- Two of these hold a console's rear cover at the right height while its screws are out, so that one technician can fit it.
- The cover, with its exhaust hood, weighs about 15 kg. Each hook is joined to its flat inner face, 140 mm to one side of the middle.
- The hook hangs on a level frame rail, 25 mm deep from front to back and 40 high. The rail's rear face is 25.5 mm in front of the cover's inner face.
- With the hook resting on the rail's top, the cover's screw holes must be at their height.
- The frame is welded, so allow 1 mm of play from front to back.
- To come off, the cover is lifted by 10 mm and drawn back.
- 120 a year; clean-room air.

Each hook is a strip of 1.5 mm DC01, 60 wide, laser cut and bent twice. It is welded to the cover and powder coated with it.

A 30 mm upright foot lies against the cover and gives room for spot welds. From its lower end a level shelf runs forward over the rail. The room under the shelf is 51.5 mm long: 25.5 to the rail, 25 across it and 1 for play. The shelf rests directly on the rail, which sets the height of the screw holes.

The lip in front of the rail hangs down 9 mm. It keeps the cover from sliding off, yet the 10 mm lift frees it.

Each hook carries 15 × 9.81 / 2 = 74 N. The shelf bears on the rail's rear edge, 25.5 mm from the cover, so it bends with 74 × 25.5 / (60 × 1.5² / 6) = 84 MPa. DC01 yields at 140 MPa or more.

The model, in CadQuery:

```python
"""Cover hook."""

import cadquery as cq

DEPTH = 750
SKIN = 1.5  # covers
TUBE_W = 25
HOOK_PLAY = 1
REAR_FACE = 777

reach = REAR_FACE - SKIN - DEPTH + TUBE_W
rise = 0
lip = 9

end = reach + HOOK_PLAY
near = cq.selectors.NearestToPointSelector

hook = (
    cq.Workplane("XZ")
    .polyline([
        (0, 30),
        (0, rise),
        (end, rise),
        (end, -lip),
        (end + SKIN, -lip),
        (end + SKIN, rise + SKIN),
        (SKIN, rise + SKIN),
        (SKIN, 30),
    ])
    .close()
    .extrude(30, both=True)
    # inside of the bends
    .edges(near((SKIN, 0, rise + SKIN)) + near((end, 0, rise)))
    .fillet(SKIN)
    # outside of the bends
    .edges(near((0, 0, rise)) + near((end + SKIN, 0, rise + SKIN)))
    .fillet(2 * SKIN)
)

result = hook
```
